Between a telescope mount's declination wheel and its instrument plate stands this hub, 200 a year, with heights taken from the wheel's front face. The wheel offers a recess 110 mm across, a 4 mm dowel at 72 mm radius, square to the plate's length, that stands out 6 mm, and 12 mm of rim depth for threads; a fixed cover with a 162 mm opening ends at 14 mm, and the plate's underside lies at 36 mm, so that a box 21 mm deep under the plate sweeps just over the cover. The plate takes four M6 screws at 47 mm lengthways and 23 mm across from the axis, a 5 mm cable from the hollow shaft must leave below the plate, lengthways to that box, and the joint to the wheel carries 90 N m of torque and 80 N m of bending outdoors.

The hub turns inside a 162 mm opening, so its flange is 160 mm across. Above the cover it narrows to 124 mm, which leaves the flange's rim free for four M6 screws at 72 mm radius, put in from the front. At 6 kN each and friction of 0.15 they hold 4 × 6,000 × 0.15 × 0.072 = 259 N m against 90.

A 3 mm spigot of 109.9 mm centres it in the wheel's recess, and a hole for the dowel fixes its angle.

The plate's screws lie 52 mm from the axis. An 86 mm bore in the 124 mm boss gives a 19 mm wall with those threads in its middle. The bore also lightens the hub and leaves room for the cable to bend, and a notch 10 mm wide and 9 mm deep in the top face lets it out.

It is turned from 6061-T6 tube, then drilled, tapped and notched.

The model, in CadQuery:

```python
"""Dec hub. z = 0 is the front of the fixed cover, so the wheel's front face lies at z = -14; x runs along the plate, toward the box."""

import math
import cadquery as cq

PITCH = {2: 0.4, 3: 0.5, 4: 0.7, 5: 0.8, 6: 1, 8: 1.25, 10: 1.5, 12: 1.75}
CLEAR = {2: 2.4, 3: 3.4, 4: 4.5, 5: 5.5, 6: 6.6, 8: 9, 10: 10.5}
HEAD_ROOM = {3: 6.1, 4: 7.6, 5: 9, 6: 10.6, 8: 13.6}
LEAD_IN = 0.5
REGISTER_PLAY = 0.1
DOWEL_D = 4
DOWEL_DEPTH = 7
WHEEL_Z = -20
WHEEL_W = 12
WHEEL_RECESS = 110
WHEEL_FRONT = WHEEL_Z + WHEEL_W / 2
NECK_D = 160
HUB_BOLT_R = 72
HUB_BOLT_SEAT = -4.5
DEC_HUB_D = 124
DEC_HUB_TOP = 22


def sin(a):
    return math.sin(math.radians(a))


def cos(a):
    return math.cos(math.radians(a))


def circle_of(r, angles):
    return [(r * cos(a), r * sin(a)) for a in angles]


HUB_HOLES, HUB_DOWEL = circle_of(HUB_BOLT_R, (60, 120, 240, 300)), [(0, HUB_BOLT_R)]
PLATE_HOLES = [(x, y) for x in (-47, 47) for y in (-23, 23)]

REGISTER_R = (WHEEL_RECESS - REGISTER_PLAY) / 2
HUB_FOOT = [
    (WHEEL_RECESS / 2 - 5, WHEEL_FRONT - 3),
    (REGISTER_R - LEAD_IN, WHEEL_FRONT - 3),
    (REGISTER_R, WHEEL_FRONT - 3 + LEAD_IN),
    (REGISTER_R, WHEEL_FRONT),
    (NECK_D / 2 - LEAD_IN, WHEEL_FRONT),
    (NECK_D / 2, WHEEL_FRONT + LEAD_IN),
]
DEC_HUB = HUB_FOOT + [
    (NECK_D / 2, 1 - LEAD_IN),
    (NECK_D / 2 - LEAD_IN, 1),
    (DEC_HUB_D / 2, 1),
    (DEC_HUB_D / 2, DEC_HUB_TOP - LEAD_IN),
    (DEC_HUB_D / 2 - LEAD_IN, DEC_HUB_TOP),
    (43 + LEAD_IN, DEC_HUB_TOP),
    (43, DEC_HUB_TOP - LEAD_IN),
    (43, 0),
    (WHEEL_RECESS / 2 - 5, -7),
]
CABLE_WAY = (10, 9)  # width, depth of the notch for the cable

hub = cq.Workplane("XZ").polyline(DEC_HUB).close().revolve(360, (0, 0, 0), (0, 1, 0))

# Screws into the wheel
hub = (
    hub.copyWorkplane(cq.Workplane("XY", origin=(0, 0, 1)))
    .pushPoints(HUB_HOLES)
    .cboreHole(CLEAR[6], HEAD_ROOM[6], 1 - HUB_BOLT_SEAT, depth=1 - WHEEL_FRONT)
)

# Dowel, from the back
hub = hub.cut(
    cq.Workplane("XY", origin=(0, 0, WHEEL_FRONT))
    .pushPoints(HUB_DOWEL)
    .circle((DOWEL_D + REGISTER_PLAY) / 2)
    .extrude(DOWEL_DEPTH)
)

# Blind M6 threads for the plate; the tap drill goes three pitches deeper
hub = (
    hub.copyWorkplane(cq.Workplane("XY", origin=(0, 0, DEC_HUB_TOP)))
    .pushPoints(PLATE_HOLES)
    .cboreHole(6 - PITCH[6], 6, 13, depth=13 + 3 * PITCH[6])
)

# Notch for the cable
hub = hub.cut(
    cq.Workplane("XY", origin=(0, 0, DEC_HUB_TOP - CABLE_WAY[1]))
    .box(DEC_HUB_D, CABLE_WAY[0], CABLE_WAY[1], centered=(False, True, False))
)

result = hub
```
